Between a toy motor's 10-tooth pinion, at 12,500 rpm, and the 30-tooth gear of a dart drum, five identical gears on two parallel 2 mm pins 10 mm apart must each reduce by 3:1. Teeth are module 0.5 at 20 degrees, drivers shifted out and driven gears in by 0.3 module; each gear has 8.85 mm of pin to itself and a room of 8.5 mm radius, and the drum's gear is 6 mm wide. A clutch slips at 0.29 N m on the drum, so that is the worst the last gear must pass on, in grease, and half a million gears are needed a year.

With 10 mm between the pins and 3:1 a stage, each gear has 30 teeth and a 10-tooth pinion, moulded in one piece. Being identical, all five come from one tool.

The last pinion sets the material. It passes 0.29 / 0.0075 = 39 N to the drum's gear. Over 6 mm, with a form factor of 0.3, its teeth see about 43 MPa. Acetal has little in hand for that in repeated use, so the gears are nylon with 30 percent glass.

The wheel is 2.2 mm wide and the pinion 6.5, which fills 8.7 of the 8.85 mm and leaves 0.15 mm of play. The long pinion covers the full width of the drum's gear. The shift of 0.3 module thickens the pinion's teeth at the root and takes away most of their undercut. In sharp corners at the roots the stress would run well above 43 MPa, and glass-filled nylon cracks there first. So the tooth roots of wheel and pinion have a radius of 0.15 mm. It still clears the tips of the mating teeth, which stay 0.125 mm off the root, where the radius has all but run out into the flank.

The bore is 2.1 mm in the middle and leaves nearly 1 mm of wall under the pinion's teeth. A 0.7 mm pocket in the back takes the gate, clear of the next gear.

The part in CadQuery (millimetres):

```python
"""Cannon gear."""

import math
import cadquery as cq

DRAFT = 1  # degrees, on bosses, ribs and walls
SLOPE = math.tan(math.radians(DRAFT))
FINE_BORE = 2.1
CORE = math.tan(math.radians(0.6))  # draft of core pins
FINE = (0.5, 30, 10, 2.2, 6.5)
SHIFT = 0.3
BACKLASH = 0.12
TOOTH_ROOT = 0.15  # radius in the corners at the roots of the teeth
GEAR_GATE, GATE_SUNK = 4.6, 0.7  # a double gear is fed on its back at this radius; depth of the pocket for a gate's vestige


def polar(r, degrees):
    return r * math.cos(math.radians(degrees)), r * math.sin(math.radians(degrees))


def waisted(z0, z1, d):
    """A bore cored from both ends, d across in the middle."""
    middle, end = d / 2, d / 2 + CORE * (z1 - z0) / 2
    return (
        cq.Workplane("XZ")
        .polyline([(0, z0), (end, z0), (middle, (z0 + z1) / 2), (end, z1), (0, z1)])
        .close()
        .revolve(360, (0, 0, 0), (0, 1, 0))
    )


def teeth(module, count, shift, z0, width):
    """Involute teeth, 20 degrees, with one tooth on +X."""
    pitch, pressure = module * count / 2, math.radians(20)
    base, tip, root = pitch * math.cos(pressure), pitch + module * (1 + shift), pitch - module * (1.25 - shift)

    def involute(r):
        return math.tan(math.acos(base / r)) - math.acos(base / r)

    def half(r):
        thickness = module * (math.pi / 2 + 2 * shift * math.tan(pressure)) - BACKLASH / 2
        return math.degrees(thickness / (2 * pitch) + involute(pitch) - involute(max(r, base)))

    def at(r, side, k):
        return polar(r, 360 * k / count + side * half(r))

    flank = (base + tip) / 2
    profile = cq.Workplane("XY", origin=(0, 0, z0)).moveTo(*at(root, -1, 0))
    for k in range(count):
        if k:
            profile = profile.lineTo(*at(root, -1, k))
        profile = (
            profile.lineTo(*at(base, -1, k))
            .threePointArc(at(flank, -1, k), at(tip, -1, k))
            .lineTo(*at(tip, 1, k))
            .threePointArc(at(flank, 1, k), at(base, 1, k))
            .lineTo(*at(root, 1, k))
        )
    return (
        profile.close()
        .extrude(width)
        .edges("|Z")
        .filter(lambda e: math.hypot(e.Center().x, e.Center().y) < root + 0.01)  # two at the root of each gap
        .fillet(TOOTH_ROOT)
    )


def compound(module, wheel, pinion, wheel_w, pinion_w, shift=-SHIFT, bore=FINE_BORE):
    gate = (
        cq.Workplane("XY")
        .center(GEAR_GATE, 0)
        .circle(2.6 / 2 + SLOPE * GATE_SUNK)
        .extrude(GATE_SUNK, taper=DRAFT)
    )
    return (
        teeth(module, wheel, shift, 0, wheel_w)
        .union(teeth(module, pinion, SHIFT, wheel_w, pinion_w))
        .cut(gate)
        .cut(waisted(0, wheel_w + pinion_w, bore))
    )


result = compound(*FINE, bore=FINE_BORE)
```
